- Gives a hand-turned clamp screw its thread under a cart rail.
- The rail is a 25 mm square steel tube with a 2 mm wall and 3 mm corner radii. The boss sits under its floor, centred across it, on a 9 mm clearance hole.
- The screw is M8 with 1.25 mm pitch. It passes up through boss and floor and presses on a sliding tube inside.
- A coil spring of 11 mm outside diameter, round the screw, pushes up against the boss's lower face.
- Tightened by hand with about 3 N·m, the screw pushes with roughly 1.9 kN. It is worked at every change of the cart's length.
- 20,000 a year.

The rail's 2 mm floor would hold fewer than two turns of an M8 thread, too little for a screw that is worked so often. A boss 12 mm long holds more than nine.

It is 18 mm in diameter. The flat of the rail's floor is 25 - 2 × 3 = 19 mm wide, so the boss sits on the flat all round and the weld has a clean corner to run in. The lower face is still 16 mm across inside its 1 mm chamfer, which covers the 11 mm spring.

S235 is enough for 1.9 kN and welds and taps easily. The boss is turned from bright bar: faced, drilled, tapped right through and parted off. A through thread needs no run-out groove and lets chips fall clear.

The part in CadQuery (millimetres):

```python
"""Clamp boss."""

import cadquery as cq

CLAMP_D = 8
BOSS_D, BOSS_L, BOSS_EDGE = 18, 12, 1

result = (
    cq.Workplane("XY")
    .circle(BOSS_D / 2)
    .extrude(BOSS_L)
    .faces("<Z")
    .edges()
    .chamfer(BOSS_EDGE)
    .faces(">Z")
    .workplane()
    .hole(CLAMP_D)  # tapped M8
)
```
